This is the one shaft of a two-wheel toy robot: both wheels are fixed to it, and the body hangs on it. 20,000 a year, for a few cents each.

From its middle, along its length:
- 12.7 to 15.2 mm on both sides: wooden side plates with 2.2 mm holes, in which it turns dry, up to 900 rpm.
- 15.5 to 19.5 mm on one side, 15.5 to 19 on the other: a plastic gear and a collar, slid on from the ends.
- 45 to 50.5 mm on both sides: wheel hubs. Each has a stop at 50 mm, a cone that closes from 1.92 to 1.4 mm.

Gear, collar and hubs hold by their bores alone: 1.92 mm, behind a 2 mm guide.

The body weighs about 0.8 N, so in running each wheel carries 0.4 N, at 47.75 mm. When a hand presses the body down, each carries 10.4 N; one may briefly carry 15 N. Torque is 22 mN m at most. Classroom air, children's hands.

The bores ask for 2 mm: a close fit in the guides and 0.08 mm tight in the grips. The hub stops at ±50 make the length 100 mm.

Bending decides the material. From the wheel to the middle of the side plate is 33.8 mm, so 10.4 x 33.8 = 352 N mm. Divided by a section modulus of 0.785 mm³, that is about 450 MPa. Soft wire would stay bent; drawn C45 usually yields above 500. At 15 N it is about 650, which may leave a bend. So the wire must be ordered drawn to a yield of at least 700 MPa, measured after straightening. Torsion adds little: 22 / 1.57 = 14 MPa. In running, each turn reverses the bending, but at 0.4 N that is only 0.4 x 33.8 / 0.785 = 17 MPa, far too little to tire the steel.

Gear and collar slide in from the ends, so the rod stays plain: it is bright drawn wire, straightened off the coil and cut.

Each end has a 0.3 mm chamfer, which leads into the tight bores and leaves a 1.4 mm end face to seat in the hub's cone. Nickel plating keeps off rust from hands.

The part in CadQuery (millimetres):

```python
"""Axle."""

import cadquery as cq

AXLE_D = 2
AXLE_L = 100
LEAD_IN = 0.3

axle = (
    cq.Workplane("XY")
    .circle(AXLE_D / 2)
    .extrude(AXLE_L / 2, both=True)
    .faces("<Z or >Z")
    .edges()
    .chamfer(LEAD_IN)
)

result = axle
```
